Two air hoses run along the boom of a toy arm, right above a turning shaft, and they must never touch it. Design the guide that keeps them apart.

Use the shaft's centre line as datum. The shaft is a cross axle, 4.7 mm over its tips. From each side an axle of the same section points at it, square to it, and ends 4.2 mm from the centre line. Its far half is a round pin, which only friction keeps from turning in its hole. Those two axle ends are all that you can mount on. Bushes on them leave you 8.05 mm to each side of the centre line. Along the shaft, a bearing stands 4.1 mm from the axles' centre line on one side, and the round ends of two beams stand 4.3 mm from it on the other.

The hoses are 4 mm in outside diameter, lie side by side and must slide lengthwise as the arm's joints bend. They drag with a newton or two at most. The clip mustn't rotate about its mounts. 50,000 a year, indoor use.

Mounts on both sides and a shaft between them lead to a fork: two lugs straddle the shaft, and a bridge above them holds the hoses. The loads are small, so ABS will do, injection moulded.

The lugs are 8.2 mm apart inside and 15.4 mm over all, within the 16.1 mm between the bushes. Along the shaft the clip is 7.8 mm long, which leaves 0.2 mm to the bearing. Each lug has a cross-shaped hole, 0.03 mm tighter than the axle. The cross locks the clip to the axles and the press fit keeps it in place. Only the friction of their pins stops the axles themselves from turning: 2 N of drag, 8 mm above the centre line, puts 16 N·mm on the two. Try that on the first mouldings. Should the pins slip, the bearing or the beams stop the clip within about 18°, where the bridge is still 0.5 mm clear of the shaft. The bridge starts 4.3 mm above the centre line, which leaves almost 2 mm over the shaft's tips.

Two 4.9 mm holes lie 8 mm above the shaft and 8 mm apart. A 4 mm hose has 0.9 mm of play there, so it slides as the joints move. The holes widen to 6.2 mm at their mouths. They follow the mould's pull, and two side cores form the cross holes. The hoses have to be threaded through before their ends are connected.

The model, in FreeCAD:

```python
"""Hose clip. The shaft's centre line is the Z axis, and +X is up. Two lugs with cross holes along Y straddle the shaft; two holes along Z above it take the hoses."""

import math
import FreeCAD as App
import Part
from FreeCAD import Vector

M = 8.0                         # one module: the hole pitch
WIDE = 7.4
THICK = 7.8
HOLE = 4.9                      # the kit's pin hole; here a hose runs through it
RECESS, RECESS_DEEP = 6.2, 0.8  # at both mouths; in the kit's other pieces it takes a pin's collar or lip
AXLE = 4.7
AXLE_ARM = 1.8
GRIP = 0.03                     # a cross hole is so much smaller than the axle; the kit's moulds hold 0.01, and the cross carries the torque
DRAFT, EASE = 0.6, 0.3          # draft; radius of inside corners
PLAY = 0.2
SLOPE = math.tan(math.radians(DRAFT))


def turned(*points):
    """A solid of revolution about Z from (radius, z) points."""
    corners = [Vector(r, 0, z) for r, z in points]
    face = Part.Face(Part.makePolygon(corners + corners[:1]))
    return face.revolve(Vector(0, 0, 0), Vector(0, 0, 1), 360)


def pin_hole(thick=THICK, d=HOLE):
    """A pin hole along Z with its two recesses, drafted from the middle."""
    top, step = thick / 2, thick / 2 - RECESS_DEEP
    half = [(d / 2 + step * SLOPE, step), (RECESS / 2 - RECESS_DEEP * SLOPE, step), (RECESS / 2, top), (0, top)]
    return turned(*[(r, -z) for r, z in half[::-1]], (d / 2, 0), *half)


def cross(less=0.0):
    """The axle's section, drawn out along Y."""
    arm, length = AXLE_ARM - less, 4 * M
    flat = Part.makeBox(M, length, arm, Vector(-M / 2, -length / 2, -arm / 2))
    upright = Part.makeBox(arm, length, M, Vector(-arm / 2, -length / 2, -M / 2))
    rod = Part.makeCylinder((AXLE - less) / 2, length, Vector(0, -length / 2, 0), Vector(0, 1, 0))
    return flat.fuse(upright).common(rod).removeSplitter()


def outline(z):
    """The clip's outline at height z, drawn in by the draft."""
    inset = z * SLOPE
    back = M - (M + 5) + inset
    r_out, r_in = WIDE / 2 - inset, EASE + inset
    x_in, y_in = M - WIDE / 2 - EASE, (M + PLAY) / 2 - EASE  # centre of the inside corner
    y_c = M / 2                                              # centre of the outside corner
    k = math.sqrt(0.5)

    def line(a, b):
        return Part.LineSegment(Vector(*a, z), Vector(*b, z)).toShape()

    def arc(a, b, c):
        return Part.Arc(Vector(*a, z), Vector(*b, z), Vector(*c, z)).toShape()

    return Part.Wire([
        line((back, y_c + r_out), (M, y_c + r_out)),
        arc((M, y_c + r_out), (M + k * r_out, y_c + k * r_out), (M + r_out, y_c)),
        line((M + r_out, y_c), (M + r_out, -y_c)),
        arc((M + r_out, -y_c), (M + k * r_out, -y_c - k * r_out), (M, -y_c - r_out)),
        line((M, -y_c - r_out), (back, -y_c - r_out)),
        line((back, -y_c - r_out), (back, -y_in - r_in)),
        line((back, -y_in - r_in), (x_in, -y_in - r_in)),
        arc((x_in, -y_in - r_in), (x_in + k * r_in, -y_in - k * r_in), (x_in + r_in, -y_in)),
        line((x_in + r_in, -y_in), (x_in + r_in, y_in)),
        arc((x_in + r_in, y_in), (x_in + k * r_in, y_in + k * r_in), (x_in, y_in + r_in)),
        line((x_in, y_in + r_in), (back, y_in + r_in)),
        line((back, y_in + r_in), (back, y_c + r_out)),
    ])


upper = Part.makeLoft([outline(0), outline(THICK / 2)], True, True)
clip = upper.fuse(upper.mirror(Vector(0, 0, 0), Vector(0, 0, 1)))

# round the ends of the lugs about the cross holes
r = (THICK + 0.01) / 2
y = -2 * M
side = Part.Wire([
    Part.Arc(Vector(0, y, -r), Vector(-r, y, 0), Vector(0, y, r)).toShape(),
    Part.LineSegment(Vector(0, y, r), Vector(2 * M, y, r)).toShape(),
    Part.LineSegment(Vector(2 * M, y, r), Vector(2 * M, y, -r)).toShape(),
    Part.LineSegment(Vector(2 * M, y, -r), Vector(0, y, -r)).toShape(),
])
clip = clip.common(Part.Face(side).extrude(Vector(0, 4 * M, 0)))

for y in (M / 2, -M / 2):
    clip = clip.cut(pin_hole().translated(Vector(M, y, 0)))
clip = clip.cut(cross(GRIP))

result = clip
Part.show(result)
```
